- Last pinion in the drive that rolls a crawler's lance arm; it runs in grease in a closed housing.
- Datum: the housing's joint plane, plus toward the gearbox; mm.
- Mates with a hardened spur wheel of 56 teeth, module 1, 20°, its face from −12 to 0, on an axis 36 away. The wheel's teeth are thinned by 0.04.
- Ball bearing 10 × 22 × 6, from −19 to −13. Its outer ring stands against the housing at −19.
- The gearbox's hollow output has a 10 mm bore with a 3 mm keyway and starts at 12. It also supports that end.
- Torque: 6 N m, 8 at peak, both ways.
- The lance's tip swings 1.55 m from the roll axis, so play shows.
- 10 a year.

Axes 36 mm apart and 56 teeth leave 16 for the pinion. Its root radius is then 6.75 mm. A separate gear keyed on a 10 mm shaft would have 0.35 mm left over its keyway, so the teeth are cut on the shaft itself.

At 8 N m the tooth force is 1,000 N. Over a 12 mm face that bends the tooth with about 1,000/(12 × 0.295) = 280 MPa, which asks for 42CrMo4 with hardened teeth. The blank is turned from bar, then hobbed.

Necks of 12.4 mm stand on both sides of the teeth, below their root, so the hob runs out freely. Their ends are the shoulders for bearing and gearbox. The seated bearing and the output are 25 mm apart. Shoulders just as far apart would leave no end play: a tenth or two of error in the lengths would press the pinion endways on its bearing when the gearbox is screwed on. So the long neck ends at 11.8 instead of 12, for 0.2 mm of play. The tail goes 20 mm into the output, with a 16 mm key.

Each tooth is thinned by only 0.04 mm. With the wheel's 0.04, the play at the lance's tip is 0.08/28 × 1,550 = 4.4 mm, before the gearbox's own play.

The part in CadQuery (millimetres):

```python
"""Roll pinion. Cut on its own shaft, which runs in a bearing in the front half and in the gearbox's output."""

import math
import cadquery as cq

BEARINGS = {"688": (8, 16, 5), "6900": (10, 22, 6), "6901": (12, 24, 6), "6001": (12, 28, 8), "6802": (15, 24, 5), "6902": (15, 28, 7), "6804": (20, 32, 7), "6805": (25, 37, 7)}
KEYWAY_DEEP = {3: (1.8, 1.4), 4: (2.5, 1.8), 5: (3, 2.3)}  # DIN 6885: in the shaft and in the hub
TIGHT = 0.02
SLIP = 0.02
JOURNAL = 0.005
END_FLOAT = 0.2  # from the long neck's end to the gearbox's output, so that the bearing isn't pressed endways
MOTOR_KEY = 3
ROLL_M = 1
ROLL_TEETH = (16, 56)
ROLL_FACE = 12
ROLL_BAY = (-13, 10)
PINION_TAIL, PINION_KEY_X = (12, 32), (14, 30)  # keyed in the gearbox's hollow output


def involute_half(module, teeth, radius, backlash):
    """Half a tooth's angle at that radius; 20 degree involute."""
    pitch_r, angle = module * teeth / 2, math.radians(20)
    there = math.acos(min(pitch_r * math.cos(angle) / radius, 1))
    return (math.pi * module / 2 - backlash) / (2 * pitch_r) + math.tan(angle) - angle - math.tan(there) + there


def gear_section(plane, module, teeth, backlash):
    """A spur gear's section, with a tooth on +x."""
    pitch_r = module * teeth / 2
    tip, root = pitch_r + module, pitch_r - 1.25 * module
    start = pitch_r * math.cos(math.radians(20))
    middle = (start + tip) / 2
    foot, waist, crest = (involute_half(module, teeth, r, backlash) for r in (start, middle, tip))
    step = 2 * math.pi / teeth

    def spot(r, a):
        return r * math.cos(a), r * math.sin(a)

    section = plane.moveTo(*spot(root, -foot))
    for k in range(teeth):
        a = k * step
        section = (
            section.lineTo(*spot(start, a - foot))
            .threePointArc(spot(middle, a - waist), spot(tip, a - crest))
            .threePointArc(spot(tip, a), spot(tip, a + crest))
            .threePointArc(spot(middle, a + waist), spot(start, a + foot))
            .lineTo(*spot(root, a + foot))
            .threePointArc(spot(root, a + step / 2), spot(root, a + step - foot))
        )
    return section.close()


def turned(radius, bottom, top):
    """A length of shaft along z."""
    return cq.Workplane("XY", origin=(0, 0, bottom)).circle(radius).extrude(top - bottom)


PINION_R, PINION_NECK, PINION_NOSE = BEARINGS["6900"][0] / 2, 6.2, ROLL_BAY[0] - BEARINGS["6900"][2]
PINION_KEY_FLOOR, PINION_KEYWAY = PINION_R - KEYWAY_DEEP[MOTOR_KEY][0], (PINION_KEY_X[0] + MOTOR_KEY / 2, PINION_KEY_X[1] - MOTOR_KEY / 2)
FINE_BACKLASH = 0.04

journal = turned(PINION_R + JOURNAL, PINION_NOSE, ROLL_BAY[0]).faces("<Z").edges().chamfer(0.4)
neck = turned(PINION_NECK, ROLL_BAY[0], PINION_TAIL[0] - END_FLOAT).faces(">Z").edges().chamfer(0.3)
tail = turned(PINION_R - SLIP / 2, PINION_TAIL[0] - END_FLOAT, PINION_TAIL[1]).faces(">Z").edges().chamfer(0.5)

gear = gear_section(cq.Workplane("XY", origin=(0, 0, -ROLL_FACE)), ROLL_M, ROLL_TEETH[0], FINE_BACKLASH).extrude(ROLL_FACE)

# A DIN 6885 keyway, P9, on +x, between the centres of its ends
keyway = (
    cq.Workplane("YZ", origin=(PINION_KEY_FLOOR, 0, 0))
    .center(0, sum(PINION_KEYWAY) / 2)
    .slot2D(PINION_KEYWAY[1] - PINION_KEYWAY[0] + MOTOR_KEY - TIGHT, MOTOR_KEY - TIGHT, 90)
    .extrude(MOTOR_KEY)
)

pinion = neck.union(gear).union(journal).union(tail).cut(keyway)

result = pinion
```
